- Catches water and stone sludge under the walkway gratings at the front of a stone-cutting machine.
- Datum: machine middle, back face of the front sill, floor.
- It hangs between the sill and a steel beam 640 mm behind it. The sill spans heights of 125 to 275 mm, the beam 75 to 325. Both can be tapped M6. The sill is fitted after the tank, up against it.
- Three gratings, 3,484 mm long together, stand in it on folded feet 12 mm from the sill and from the beam. Their top is level with the sill.
- Two outlet pipes, 42.4 mm outside and 2 mm wall, leave to left and right, 540 mm behind the sill, towards gutters 2,205 mm from the middle.
- Sludge should settle before the outlets.
- Load: three people on the gratings, 3 kN.
- Thirty are needed a year.

Sludge and water rule out coated steel, which grit would wear bare. I fold the tank from one laser-cut sheet of stainless 304, 3 mm thick. A seam weld alone can't close its four corners: the reliefs for the folds are 8 mm square and leave the walls 7 mm apart from floor to rim. So each corner has an 8 x 8 mm bar of the same steel, 132 mm long, set into the relief and welded from inside to both walls and the floor. The grating feet stand 4 mm clear of the bars, so these welds are kept to 3 mm.

It measures 3,500 x 640 mm outside and fills the gap between sill and beam. The rim stands at 262 mm, 13 mm below the walking surface, and the floor's underside at 130.

The grating feet stand close beside the long walls, so people's weight goes into the walls and not into the middle of the floor. Four 6.6 mm holes in each long wall take the screws. With eight, the 3 kN is 375 N apiece. Their low heads fit in the 9 mm between the wall and the gratings.

The outlet holes are centred at 168 mm. The pipe's bore starts about 16 mm above the tank floor, so some 35 litres stay behind and the sludge settles there. The holes are 43 mm, because a pipe slightly over size wouldn't enter a hole of its nominal 42.4. The weld round each pipe closes the gap.

The model, in build123d:

```python
"""Water tank. x runs from the machine's middle and z from the floor; y runs from the sill's front face, 120 mm ahead of its back face."""

from build123d import *

PITCH = {4: 0.7, 5: 0.8, 6: 1, 8: 1.25, 10: 1.5, 12: 1.75, 16: 2, 20: 2.5, 24: 3}
CLEARANCE = {4: 4.5, 5: 5.5, 6: 6.6, 8: 9, 10: 11, 12: 13.5, 16: 17.5}
CLINCH_HOLE = 6.4
WASHER = (6.4, 18, 1.6)  # ISO 7093, for M6; this tank has none
FRAME_Y0 = 760
SILL_D = 120
TANK_X = 1750
TANK_Z = (130, 262)
TANK_T = 3
CORNER_BAR = 8  # square bar, as wide as the corner reliefs of the tray
OUTLET_HOLE = 43  # the pipe is 42.4
OUTLET_AT = (660, 168)
X, Y, Z = Vector(1, 0, 0), Vector(0, 1, 0), Vector(0, 0, 1)
HERE, CUT = Location(), Mode.SUBTRACT
ON_BASE = (Align.CENTER, Align.CENTER, Align.MIN)


def stand(point, up=Z, along=None):
    return Location(Plane(origin=point, x_dir=along, z_dir=up))


def level(z):
    return Plane.XY.offset(z)


def spaced(count, pitch, middle=0):
    return [middle + (k - (count - 1) / 2) * pitch for k in range(count)]


def rods(points, way, d, length, mode=Mode.ADD):
    with Locations(*[stand(p, way) for p in points]):
        Cylinder(d / 2, length, align=ON_BASE, mode=mode)


def outline(plane, points):
    """A closed polygon, drawn either way round; a point's third number rounds that corner."""
    if sum(a[0] * b[1] - a[1] * b[0] for a, b in zip(points, [*points[1:], points[0]])) < 0:
        points = points[::-1]
    with BuildSketch() as shape:
        Polygon(*[p[:2] for p in points], align=None)
        for u, v, radius in [p for p in points if len(p) == 3 and p[2]]:
            fillet(shape.vertices().sort_by_distance((u, v, 0))[0], radius)
    return plane * shape.sketch


def bend_radius(t):
    return t if t < 3 else 1.5 * t


def strip(plane, points, t):
    """The section of a folded sheet: points follow one face to its sharp corners, and the metal lies to their left."""
    ways = [(Vector(b) - Vector(a)).normalized() for a, b in zip(points, points[1:])]
    near, far = [], []
    for k, p in enumerate(points):
        before, after = ways[max(k - 1, 0)], ways[min(k, len(ways) - 1)]
        other, turn = Vector(p) + Z.cross(before + after) * (t / (1 + before.dot(after))), before.cross(after).Z
        radii = (0, 0) if abs(turn) < 1e-6 else (bend_radius(t) + t, bend_radius(t))[::1 if turn > 0 else -1]
        near.append((*p, radii[0]))
        far.append((other.X, other.Y, radii[1]))
    return outline(plane, near + far[::-1])


def tray(plane, u, v, depth, t, open_below=0):
    """A panel on the plane, its four edges folded along the plane's normal, with relieved corners. open_below: no lower flange, and the side flanges start so much higher."""
    relief = bend_radius(t) + t + 0.5
    along_u = Plane(plane.from_local_coords((u[0] + relief, 0, 0)), plane.y_dir, plane.x_dir)
    along_v = Plane(plane.from_local_coords((0, v[1] - relief, 0)), plane.x_dir, -plane.y_dir)
    lower = [(v[0], 0)] if open_below else [(v[0], depth), (v[0], 0)]
    extrude(strip(along_u, [*lower, (v[1], 0), (v[1], depth)], t), u[1] - u[0] - 2 * relief, plane.x_dir)
    extrude(strip(along_v, [(u[0], depth), (u[0], 0), (u[1], 0), (u[1], depth)], t), v[1] - v[0] - relief - (open_below or relief), -plane.y_dir)


def mirrored(v):
    return Vector(-v.X, v.Y, v.Z)


def heading(frame, way):
    return (frame * Pos(way)).position - frame.position


class Screws:
    """Screws of one size. points: where the heads bear; way: out of the work; grip: what they pass before their thread;
    frames: where the pattern stands in the machine; both: it is repeated on the left side; nut: the piece that lies
    behind the grip and a sheet of that thickness. All are class 12.9 or stainless, and set in thread-locker."""

    seats = {}

    def __init__(self, size, points, way, grip, frames=(HERE,), both=False, head="Screw", nut=None, sheet=0, washer=False):
        self.d, self.length = (int(n) for n in size[1:].split("x"))
        self.points, self.way, self.grip, self.sheet, self.copies, self.nuts, self.washers = [Vector(p) for p in points], way, grip, sheet, [], [], []
        places = [((f * Pos(p)).position, heading(f, way)) for f in frames for p in self.points]
        for point, out in places + [(mirrored(p), mirrored(w)) for p, w in places if both]:
            self.copies.append(self.listed(f"{head} {size}", point + out * WASHER[2] * washer, out))
            if washer:
                self.washers.append(self.listed(f"Large washer M{self.d}", point, out))
            if nut:
                self.nuts.append(self.listed(f"{nut} M{self.d}", point - out * (grip + sheet), -out))

    def listed(self, piece, point, out):
        self.seats.setdefault(piece, []).append(stand(point, out))
        return f"{piece}-{len(self.seats[piece])}", out

    def seen(self, frame, depth):
        """The pattern in another piece's coordinates, so deep under the heads, and the way in."""
        return [(frame * Pos(p - self.way * depth)).position for p in self.points], heading(frame, -self.way)

    def threads(self, depth=None, frame=HERE):
        points, way = self.seen(frame, self.grip)
        return [thread(self.d, p, p + way * (depth or self.length - self.grip + 3)) for p in points]


def thread(d, start, end, male=False, pitch=None):
    return {"male": male, "d": d, "pitch": pitch or PITCH[d], "from": list(start), "to": list(end)}


def clear(*sets, frame=HERE):
    for s in sets:
        rods(*s.seen(frame, 0), CLEARANCE[s.d], s.grip, CUT)
        if s.sheet:
            rods(*s.seen(frame, s.grip), CLINCH_HOLE, s.sheet, CUT)


def panel_screws(points, way, grip, frames=(HERE,), size="M6x12", **more):
    return Screws(size, points, way, grip, frames, head="Button screw", **more)


TANK_SCREWS = [panel_screws([(x, y + way * TANK_T, 215) for x in spaced(4, 1000)], Y * way, TANK_T) for y, way in ((SILL_D, 1), (FRAME_Y0, -1))]

with BuildPart() as tank:
    tray(level(TANK_Z[0]), (-TANK_X, TANK_X), (SILL_D, FRAME_Y0), TANK_Z[1] - TANK_Z[0], TANK_T)
    with Locations(*[(x, y, TANK_Z[0]) for x in spaced(2, 2 * TANK_X - CORNER_BAR) for y in spaced(2, FRAME_Y0 - SILL_D - CORNER_BAR, (SILL_D + FRAME_Y0) / 2)]):
        Box(CORNER_BAR, CORNER_BAR, TANK_Z[1] - TANK_Z[0], align=ON_BASE)  # welded in from inside, to close the corners
    clear(*TANK_SCREWS)
    rods([(-TANK_X, *OUTLET_AT)], X, OUTLET_HOLE, 2 * TANK_X, CUT)

result = tank.part
```
